- Shuts a 210 x 15 mm round-ended slot in a vacuum chamber's wall.
- Datum: the line of its two cross pins, midway; x along it, y towards the wall, z towards the hinge.
- Pins: 4 mm, at x = ±55, held in the door. They run in yokes whose ears are 13.4 apart and reach y = 4.
- Springs, 8 in diameter, push from behind at x = ±28, z = 16.5 and x = ±55, z = -16.5: 280 N in all. The door moves back up to 1.2 mm against them. With the door fully out they are 11.7 long, on seats at y = -6.8. Apart from the ears, the yokes and the plate that carries them end at y = -2.3.
- The hinge axis is at y = -15.8, z = 36. Bearing blocks beyond x = ±104.8 reach 17 mm from it.
- Seal: O-ring 142.47 x 3.53 on a 216 x 30 track centred on the pins. It must stay in when the door hangs open.
- Drag on the seal shouldn't tip the door.
- Vacuum adds 640 N. 120 a year.

To stop drag from tipping the door, the pins must lie close behind the seal face. I put the face at y = 10 and sink a trough 6.3 deep into the back for pins and yoke ears. It leaves 1.7 behind the ears, more than the 1.2 of travel. Two lugs 12.7 wide stand in it and hold the pins.

The plate is 228.6 x 57 x 10.6. Its ends are notched on the hinge side, where the back passes 15.2 from the axis and would strike the blocks. The spring pockets lie behind the seal's track and leave 2.35 under the groove. The thinnest place is at the track's two ends, where the trough runs out behind the groove and leaves 1.55. Springs and vacuum press the seal with 920 N over 466 mm, or 2 N/mm. A strip 6 wide and 1.55 thick, alone across the trough's 18, would see about 33 MPa; 6061-T6 yields at 240 or more, so it holds.

The groove is a dovetail 2.75 deep with a mouth of 3.2, so it grips the 3.53 ring. The cutter enters on the air side and leaves no mark across the sealing line. On the hinge side the face is cut back by 1, so only rubber lands. Face and groove are milled last, in one holding. The plate is 6061-T6, clear anodised.

The model, in FreeCAD:

```python
"""Door plate."""

from math import cos, radians, sin, tan
import FreeCAD as App
import Part
from FreeCAD import Vector

DOWEL_SLIP = 4.02
LEAD_IN = 0.4                       # chamfer at the mouth of a seat
MILL_R = 3.2                        # inside corners keep the radius of a 6 cutter
PLATE_L = 228.6
PLATE_END = PLATE_L / 2
SWING_FRONT = 7.5
SWING_T = 6
SWING_BACK = SWING_FRONT + SWING_T
FLOAT_X = 55
FLOAT_Y = 15.8
FLOAT_GAP = 1.7
YOKE_BACK = SWING_BACK - FLOAT_Y
EYE_BACK = 4
LUG_W, LUG_FRONT, LUG_TOP, LUG_LOW, LUG_R = 12.7, -6, 12, -7, 4
LUG_SCREW_DIP = 10                                          # degrees; tilts the pin's set screw, so that its driver passes under the frame behind the open door
LUG_SCREW_WAY = Vector(0, -cos(radians(LUG_SCREW_DIP)), -sin(radians(LUG_SCREW_DIP)))
POCKET_D = 9
DOOR_POCKET_DEPTH = 5.5
SPRING_ARM = 16.5
UPPER_SPRING_X = 28
UPPER_SPRINGS = [(k * UPPER_SPRING_X, SPRING_ARM) for k in (-1, 1)]
LOWER_SPRINGS = [(k * FLOAT_X, -SPRING_ARM) for k in (-1, 1)]
DOOR_BACK = YOKE_BACK + FLOAT_GAP
DOOR_T, DOOR_TOP, DOOR_LOW = 10.6, 33, -24
DOOR_FACE = DOOR_BACK + DOOR_T
DOOR_HALF, DOOR_NOTCH_X, DOOR_NOTCH_Z = PLATE_END, 103.5, 22        # the notches pass the bearing blocks
DOOR_OUTLINE = [(-DOOR_HALF, DOOR_LOW, 6), (DOOR_HALF, DOOR_LOW, 6), (DOOR_HALF, DOOR_NOTCH_Z, 3), (DOOR_NOTCH_X, DOOR_NOTCH_Z, 6.5), (DOOR_NOTCH_X, DOOR_TOP, 1),
                (-DOOR_NOTCH_X, DOOR_TOP, 1), (-DOOR_NOTCH_X, DOOR_NOTCH_Z, 6.5), (-DOOR_HALF, DOOR_NOTCH_Z, 3)]
TROUGH_HALF, TROUGH_FLOOR = 9, EYE_BACK + FLOAT_GAP         # a trough along the back takes the pins and the yokes' eyes
TROUGH_ENDS = [-DOOR_HALF - 2 * MILL_R, *[x + k * LUG_W / 2 for x in (-FLOAT_X, FLOAT_X) for k in (-1, 1)], DOOR_HALF + 2 * MILL_R]
TROUGHS = [[(a, -TROUGH_HALF, MILL_R), (b, -TROUGH_HALF, MILL_R), (b, TROUGH_HALF, MILL_R), (a, TROUGH_HALF, MILL_R)] for a, b in zip(TROUGH_ENDS[::2], TROUGH_ENDS[1::2])]
DOOR_RELIEF, DOOR_RELIEF_Z = 1, 20.5                        # the face is cut back on the hinge side, so that only rubber meets the wall
SEAL_L = 216
SEAL_R = 15
SEAL_STRAIGHT = SEAL_L - 2 * SEAL_R
GROOVE_FLOOR, GROOVE_DEPTH, LIP_R = 6, 2.75, 0.25           # the dovetail keeps the ring in the open door
GROOVE_ANGLE = 60
LIP_CORNER = GROOVE_FLOOR / 2 - GROOVE_DEPTH / tan(radians(GROOVE_ANGLE))
ENTRY_D, ENTRY_OUT = 6.4, 4                                 # the cutter enters on the air side of the track, and spares seal line and inner flank


def outline(corners, plane):
    """A closed outline through corners (u, v), or (u, v, radius) where one is rounded."""
    points = [plane(c[0], c[1]) for c in corners]
    edges, starts, ends = [], [], []
    for i, (c, p) in enumerate(zip(corners, points)):
        if len(c) > 2:
            back = (points[i - 1] - p).normalize()
            ahead = (points[(i + 1) % len(points)] - p).normalize()
            half = back.getAngle(ahead) / 2
            start = p + back * (c[2] / tan(half))
            middle = p + (back + ahead).normalize() * (c[2] / sin(half) - c[2])
            end = p + ahead * (c[2] / tan(half))
            edges.append([Part.Arc(start, middle, end).toShape()])
        else:
            start = end = p
            edges.append([])
        starts.append(start)
        ends.append(end)
    for i, end in enumerate(ends):
        edges[i].append(Part.LineSegment(end, starts[(i + 1) % len(starts)]).toShape())
    return Part.Face(Part.Wire([e for corner in edges for e in corner]))


def across_x(x):
    """The plane at x with the outline's u, v along y, z."""
    return lambda u, v: Vector(x, u, v)


def across_y(y):
    """The plane at y with the outline's u, v along x, z."""
    return lambda u, v: Vector(u, y, v)


PY = Vector(0, 1, 0)
NY = Vector(0, -1, 0)


def drilled(d, depth, mouth, way):
    """A drill's cut from its mouth along way, into the material."""
    return Part.makeCylinder(d / 2, depth, mouth, way)


def lead_in(d, mouth, way):
    return Part.makeCone(d / 2 + LEAD_IN, d / 2, LEAD_IN, mouth, way)


def along_seal(section):
    """Runs a section round the seal's track; the section is drawn in (y, z) about the track's middle line."""
    parts = []
    for side in (-1, 1):
        straight = section.translated(Vector(-SEAL_STRAIGHT / 2, 0, side * SEAL_R))
        parts.append(straight.extrude(Vector(SEAL_STRAIGHT, 0, 0)))
        bend = section.translated(Vector(side * SEAL_STRAIGHT / 2, 0, side * SEAL_R))
        parts.append(bend.revolve(Vector(side * SEAL_STRAIGHT / 2, 0, 0), PY, 180))
    return parts[0].multiFuse(parts[1:]).removeSplitter()


flank = [(1, GROOVE_FLOOR / 2), (0, GROOVE_FLOOR / 2), (0, LIP_CORNER, LIP_R), (-GROOVE_DEPTH, GROOVE_FLOOR / 2)]
groove = along_seal(outline(flank + [(y, -z, *r) for y, z, *r in reversed(flank)], across_x(0)))
lug = [(LUG_FRONT, LUG_LOW), (DOOR_BACK, LUG_LOW), (DOOR_BACK, LUG_TOP), (LUG_FRONT, LUG_TOP, LUG_R)]

door = outline(DOOR_OUTLINE, across_y(DOOR_FACE)).extrude(NY * DOOR_T)
door = door.cut(Part.makeBox(2 * DOOR_HALF, DOOR_RELIEF, DOOR_TOP, Vector(-DOOR_HALF, DOOR_FACE - DOOR_RELIEF, DOOR_RELIEF_Z)))
for trough in TROUGHS:
    door = door.cut(outline(trough, across_y(TROUGH_FLOOR)).extrude(NY * (TROUGH_FLOOR - DOOR_BACK)))
for x in (-FLOAT_X, FLOAT_X):
    door = door.fuse(outline(lug, across_x(x - LUG_W / 2)).extrude(Vector(LUG_W, 0, 0)))
door = door.removeSplitter()
for k in (-1, 1):
    mouth, way = Vector(k * (FLOAT_X + LUG_W / 2), 0, 0), Vector(-k, 0, 0)
    door = door.cut(drilled(DOWEL_SLIP, LUG_W, mouth, way))
    door = door.cut(lead_in(DOWEL_SLIP, mouth, way))
for x in (-FLOAT_X, FLOAT_X):
    door = door.cut(Part.makeCylinder(3 / 2, 1 - LUG_FRONT, Vector(x, 0, 0), LUG_SCREW_WAY))
for x, z in UPPER_SPRINGS + LOWER_SPRINGS:
    door = door.cut(drilled(POCKET_D, DOOR_POCKET_DEPTH, Vector(x, DOOR_BACK, z), PY))
door = door.cut(groove.translated(Vector(0, DOOR_FACE, 0)))
door = door.cut(drilled(ENTRY_D, GROOVE_DEPTH, Vector(0, DOOR_FACE, SEAL_R + ENTRY_OUT), NY))

result = door.removeSplitter()
Part.show(result)
```
